Pivot pin for the outer end of a manipulator arm.

- Two steel side plates, each 12 mm thick with a 35.04 mm hole; their outer faces are 168 mm apart.
- Between them, two spherical roller bearings of 35 mm bore, centred 49 mm each side of the middle. A spacer sleeve lies between the bearings, and a spacer fills each gap to the plates.
- Whatever holds the pin endwise must also pull the plates together by about 0.2 mm, so that inner rings and spacers are clamped and can't creep.
- Each bearing loads the pin with up to 16 kN. The arm rocks 27 degrees each way; the pin stays still.
- It must come out with hand tools, from either side.
- Indoors, dusty. Two per machine, 60 machines a year.

Bearings and plates call for a smooth 35 mm pin, and ground, hardened shafting is sold at that size. I only saw it, face it, chamfer the ends 1.5 mm and tap them, so no grinding is needed here.

Each bearing sits 29 mm from the middle of its plate, so bending is 16 kN x 29 mm = 464 N m. On 35 mm diameter that is 110 MPa, which this steel carries easily.

The length is 167 mm, 1 mm less than the stack. A washer and screw at each end then bear on the plates and not on the pin, and draw the stack tight. Both ends have an M12 thread 28 mm deep, so the pin can be fitted or drawn from either side.

CAD program (build123d, mm):

```python
"""Outer pin."""

import math
from build123d import *

PITCH = {4: 0.7, 5: 0.8, 6: 1, 8: 1.25, 10: 1.5, 12: 1.75, 16: 2, 20: 2.5, 24: 3}  # ISO 261 coarse
DRILL_POINT = 118
PIN_D = 35
PIN_SHORT = 1
PIN_THREAD = 28
TIP_IN, TIP_T = 72, 12  # side plates of the arm head
TIP_OUT = TIP_IN + TIP_T
SHEET = 1.5


def half_section(*corners):
    """Half section of a round piece about Z, from its corners (diameter, z) or (diameter, z, chamfer)."""
    points = []
    for k, (d, z, *edge) in enumerate(corners):
        here = Vector(d / 2, z)
        beside = [Vector(other[0] / 2, other[1]) for other in (corners[k - 1], corners[(k + 1) % len(corners)])]
        points += [here + (other - here).normalized() * edge[0] for other in beside] if edge else [here]
    with BuildSketch(Plane.XZ) as section:
        Polygon(*points, align=None)
    return section.sketch


def tap_drill(d, pitch):
    """The stock drill for a thread's core."""
    step = 0.05 if d - pitch <= 13 else 0.25
    return round(math.ceil((d - pitch) / step - 0.45) * step, 2)


class DrilledHole(BasePartObject):
    """A hole from the present location down, that ends in the drill's point; a thread is (diameter, depth)."""

    def __init__(self, d, depth, thread=None, flat=False):
        point = 0 if flat else d / 2 / math.tan(math.radians(DRILL_POINT / 2))
        mouth = [(thread[0], 2), (thread[0], -thread[1]), (d, -thread[1])] if thread else [(d, 2)]
        outline = Wire.make_polygon([(across / 2, 0, z) for across, z in [(0, 2), *mouth, (d, -depth), (0, -depth - point)]])
        super().__init__(Solid.revolve(Face(outline), 360, Axis.Z), mode=Mode.SUBTRACT)


class TappedHole(DrilledHole):
    """A blind metric thread, drilled three pitches deeper."""

    def __init__(self, size, depth):
        super().__init__(tap_drill(size, PITCH[size]), depth + math.ceil(3 * PITCH[size]), (size, depth))


def place(origin=(0, 0, 0), z=(0, 0, 1), x=None):
    """A place from its origin and the ways that its z and x point."""
    return Plane(origin, x_dir=x or ((0, 1, 0) if z[0] and not z[1] else (1, 0, 0)), z_dir=z).location


DOWN = (0, 0, -1)


def point(frame, *xyz):
    return (frame * Pos(*xyz)).position


def mouth(at, port):
    """Adds two places, and a sheet's thickness to the height; not used for this pin."""
    return at[0] + port[0], at[1] + port[1], SHEET + port[2]


long = 2 * TIP_OUT - PIN_SHORT

half = long / 2
with BuildPart() as shaft:
    revolve(half_section((0, -half), (PIN_D, -half, 1.5), (PIN_D, half, 1.5), (0, half)))
    with Locations(place((0, 0, half)), place((0, 0, -half), DOWN)):
        TappedHole(12, PIN_THREAD)

result = shaft.part
```
